- Stiff backing for the padded left side of a lift carriage's guard. Foam is glued to its outer face.
- Datum: 1 mm below the guard's rear lower corner; (x,z) in mm.
- Cover outline, 1 mm thick cloth, as arcs (x,z,radius; minus is hollow) joined by tangents: (45,46,45) (242,49,48) (274,121,-25) (289,356,-40) (260,442,32) (175,457,-40) (108,374,42) (40,262,40).
- It lies on a flat metal side plate with M4 threads at (32,254) (184,176) (190,384). The plate's lower edge is at z = 114; below it the board stands free.
- Screw heads stand out of that plate. 18 wide, 4.9 high: (262,440) (95,324) (81,262). 14 wide, 4.4 high: (80,140) (156,140). 8 wide, 3.1 high: (49,126) (206,166) (206,347) (82,359) (27,186).
- Side plate to outside of cover: 24.
- Load: people leaning and bumping. Indoors. 100 a year.

The foam needs a flat, stiff bed out to the cover's edge, and ten screw heads stand in the way. The highest is 4.9 mm, so a 6 mm board buries them all and still leaves 18 mm of the depth for foam and cover.

Plywood is light, takes glue well and bites on countersunk heads. The laser cuts the curved outline and all the holes in one pass, without a tool. The three screw holes are then countersunk on a drill.

The outline follows the cover's, 1 mm further in for the cloth. The clearance holes are 20, 16 and 10 mm, 2 mm wider than the heads, so the board drops on without fitting. Three countersunk M4 screws hold it, spread over its height. Their heads lie flush, so the foam lies flat over them.

The part in build123d (millimetres):

```python
"""Left guard board. The brief's datum is at x = 230, z = 316 here; the side plate's face is y = 182, and +y is outward."""

from math import asin, atan2, cos, hypot, radians, sin
from build123d import *

SIDES = (1, -1)
AHEAD = (1, 0, 0)
LEFT = (0, 1, 0)
UP = (0, 0, 1)
CLEAR = {3: 3.4, 4: 4.5, 5: 5.5, 6: 6.6, 8: 9}
PIVOT = (492, 756)
HALF = 274
POST = 60
POST_IN = HALF - POST
BLOCK_H = 30
SHIM_T = 2
SCREW_X = 96
CHEEK_OUT = POST_IN - BLOCK_H - SHIM_T
BEAM_BOLTS = 76
NUT_BEAM, ANCHOR_BEAM = (SCREW_X, 415), (348, 456)
SHAFT_D = 20
ROCKER = (325, 640)
DOG_L = 55
DOG_R = 8
DOG_ANGLE = -118
DOG_CONTACT = 70
COVER = 1
GUARD = [(275, 362, 45), (472, 365, 48), (504, 437, -25), (519, 672, -40), (490, 758, 32), (405, 773, -40), (338, 690, 42), (270, 578, 40)]
BACK_FOAM = 10
BACKER_T = 6
TAB_HOLE = 16
SHIELD_R, SHIELD_END = 53, -50  # a thin shell closes the guard's front and ends in an arc about PIVOT: its radius and end angle
WELL_X, WELL_Z = (230, 452), (426, 466, PIVOT[1] - SHIELD_R)  # that shell's rear and front in x; its floor, rear edge and upper step in z
SHIELD_TIP = Vector(PIVOT) + Vector(SHIELD_R, 2).rotate(Axis.Z, SHIELD_END)
WELL = [(WELL_X[0] + 30, WELL_Z[0] + 30, 30), (WELL_X[1] - 4, WELL_Z[0] + 4, 4), (WELL_X[1] + 14, WELL_Z[2] - 14, -14), (*PIVOT, SHIELD_R),
        (SHIELD_TIP.X, SHIELD_TIP.Y, 0), (WELL_X[0], WELL_Z[1], 0)]


def seats(way, points):
    """Places whose z points along way: where a screw's head bears, or a part stands."""
    return [Location(Plane(p, x_dir=UP if way[0] else AHEAD, z_dir=way)) for p in points]


def both(points, out=1):
    """Seats at the points on the left and at their mirror images; they face outward, or inward with out = -1."""
    return [at for s in SIDES for at in seats((0, s * out, 0), [(x, s * y, z) for x, y, z in points])]


def sunk(places, depth):
    return [at * Pos(0, 0, -depth) for at in places]


def toward(point, length, angle):
    return point[0] + length * cos(radians(angle)), point[1] + length * sin(radians(angle))


LEAN_STOP = toward(toward(ROCKER, DOG_L, DOG_ANGLE), DOG_R + SHAFT_D / 2, DOG_ANGLE + DOG_CONTACT)
BEAM_SCREWS = both([(x, CHEEK_OUT, z) for beam, ears in ((NUT_BEAM, (90, -90)), (ANCHOR_BEAM, (0, 180))) for x, z in (toward(beam, BEAM_BOLTS / 2, a) for a in ears)])
SHAFT_ENDS = both([(x, CHEEK_OUT, z) for x, z in (PIVOT, ROCKER)])
SPIGOTS = SHAFT_ENDS + both([(LEAN_STOP[0], CHEEK_OUT, LEAN_STOP[1])])
BACKER_SCREWS = both([(x, CHEEK_OUT + BACKER_T, z) for x, z in ((262, 570), (414, 492), (420, 700))])
FRONT_TABS = ((0, 0.1), (1, 0.2), (1, 0.9))
BACK_TABS = ((6, 0.2), (7, 0.35))


def straights(circles, inset=0):
    """The straight from each circle of a contour to the next, moved inward by inset."""
    lines = []
    for (u0, v0, r0), (u1, v1, r1) in zip(circles, circles[1:] + circles[:1]):
        way = atan2(v1 - v0, u1 - u0) - asin((r1 - r0) / hypot(u1 - u0, v1 - v0))
        out = Vector(sin(way), -cos(way))
        lines.append((Vector(u0, v0) + out * (r0 - inset), Vector(u1, v1) + out * (r1 - inset)))
    return lines


def trace(circles, inset=0, span=None):
    """The edges of a contour, all round or from one (straight, share of it) to another."""
    lines, count = straights(circles, inset), len(circles)
    (first, lead), (last, tail) = span or ((0, 0), (count, 0))
    last += count * ((last, tail) <= (first, lead))
    edges = []
    for k in range(first, last + 1):
        (a, b), following = lines[k % count], lines[(k + 1) % count][0]
        start, end = a + (b - a) * (lead if k == first else 0), a + (b - a) * (tail if k == last else 1)
        if (end - start).length > 1e-6:
            edges.append(Edge.make_line(start, end))
        if k < last and (following - b).length > 1e-6:
            edges.append(Edge.make_tangent_arc(b, b - a, following))
    return edges


def contour(circles, inset=0):
    return Face(Wire(trace(circles, inset)))


def along_y(sketch, y0, y1, mode=Mode.ADD):
    extrude(Plane.XZ.offset(-y0) * sketch, y1 - y0, dir=LEFT, mode=mode)


def holes(places, diameter, depth, within=Location()):
    """Holes down from the places, which are given in the frame that the piece stands within."""
    with Locations(*[within.inverse() * at for at in places]):
        Cylinder(diameter / 2, depth, align=(Align.CENTER, Align.CENTER, Align.MAX), mode=Mode.SUBTRACT)


def countersinks(places, size, depth):
    with Locations(*places):
        CounterSinkHole(CLEAR[size] / 2, 1.12 * size, depth, counter_sink_angle=90)


def tab_planes(circles, spots, inset):
    """Where the tabs of the guard's thin shells stand, which the 8 wide heads hold: x across the guard, y inward from the shell."""
    planes = []
    for k, share in spots:
        a, b = straights(circles, inset)[k]
        at, way = a + (b - a) * share, (b - a).normalized()
        planes.append(Plane((at.X, 0, at.Y), x_dir=LEFT, z_dir=(way.X, 0, way.Y)))
    return planes


def tab_screws(planes):
    return both([tuple(plane.from_local_coords((CHEEK_OUT, TAB_HOLE))) for plane in planes])


FRONT_PLANES, BACK_PLANES = tab_planes(WELL, FRONT_TABS, 0), tab_planes(GUARD, BACK_TABS, COVER + BACK_FOAM)
FRONT_SCREWS, BACK_SCREWS = tab_screws(FRONT_PLANES), tab_screws(BACK_PLANES)

with BuildPart() as part:
    along_y(contour(GUARD, COVER), CHEEK_OUT, CHEEK_OUT + BACKER_T)
    for places, diameter in ((SPIGOTS, 20), (BEAM_SCREWS, 16), (FRONT_SCREWS + BACK_SCREWS, 10)):
        holes(sunk(places, -BACKER_T), diameter, BACKER_T)
    countersinks(BACKER_SCREWS, 4, BACKER_T)

result = part.part
```
